Two small wheels share one axle under a self-steering toy. One is driven. Yours must turn freely on the axle, so that the pair can swing round on the spot.

The axle is 2 mm steel, greased, turning at up to 237 rpm. Along it you have the space from 7.2 to 12.25 mm from the toy's centre plane; fixed ribs stand at both ends.

A rubber tyre goes on your rim: 17.4 mm bore, 4.5 mm wide, 22 mm outside before it is stretched. It has a shallow groove round the middle of its bore, 0.5 mm deep. It should be stretched by about 0.6 mm and must not creep off sideways.

Load: 13 N when a child leans on the toy. Dust and hair from the floor. We need 200,000 a year.

Free running and a firm seat for the tyre are the two needs. The bore is 2.15 mm, which gives 0.15 mm on the axle. Between its two 0.3 mm lead-ins the bore bears over 3.9 mm, where 13 N is 13 / (2 × 3.9) = 1.7 MPa, so greased plastic on steel needs no bush.

The rim is 18 mm across and stretches the tyre by 0.6 mm. A ridge, 0.5 mm high, fits the tyre's groove and stops it walking off sideways.

At 4.5 mm wide, the wheel has 0.55 mm of end play between the ribs.

It is moulded in ABS. Hub and rim are about 1.4 mm thick, joined by a 1.5 mm web in the middle, so the wall is nearly even and the rim stays round. The section is the same on both sides of its middle plane, where the mould parts, so the wheel can go on either way round. Both ends of the bore have a lead-in for the axle.

The model, in build123d:

```python
"""Loose wheel. z runs outward along the axle, from the wheel's inner end, 7.5 mm from the toy's centre plane."""

import math
from build123d import *

DRAFT = 1
LEAD_IN = 0.3
RUN_D = 2.15
RIM_D = 18
TYRE_W = 4.5


def cone(d, z0, z1, draft=DRAFT):
    """A pin or hole along z, d across at z0, that widens by its draft toward z1."""
    grown = d + 2 * abs(z1 - z0) * math.tan(math.radians(draft))
    base = Plane((0, 0, z0), z_dir=(0, 0, z1 - z0))
    return Solid.make_cone(d / 2, grown / 2, abs(z1 - z0), base) if draft else Solid.make_cylinder(d / 2, abs(z1 - z0), base)


def hole(d, z0, z1, draft=0):
    add(cone(d, z0, z1, draft), mode=Mode.SUBTRACT)


def mouth(d, z, way):
    """The lead-in of a bore that opens at z, toward +z if way is 1."""
    hole(d - 0.2, z - way * (LEAD_IN + 0.1), z, 45)


def turned(points):
    """The solid that a profile of (radius, z) sweeps about z."""
    return Solid.revolve(Face(Wire.make_polygon([(r, 0, z) for r, z in points])), 360, Axis.Z)


def wheel(d, width, bore):
    hub, rim, web = bore / 2 + 1.4, d / 2 - 1.4, (width - 1.5) / 2
    with BuildPart() as disc:
        add(turned([(bore / 2, 0), (hub, 0), (hub + 0.1, web), (rim - 0.1, web), (rim, 0), (d / 2, 0), (d / 2, width), (rim, width), (rim - 0.1, width - web), (hub + 0.1, width - web), (hub, width), (bore / 2, width)]))
        mouth(bore, 0, -1)
        mouth(bore, width, 1)
    return disc.part


def ridge(d):
    """Keys a tyre on its rim."""
    r, middle = d / 2, TYRE_W / 2
    return turned([(r - 0.2, middle - 0.8), (r + 0.5, middle - 0.3), (r + 0.5, middle + 0.3), (r - 0.2, middle + 0.8)])


bore = RUN_D

with BuildPart() as disc:
    add([wheel(RIM_D, TYRE_W, bore), ridge(RIM_D)])

result = disc.part
```
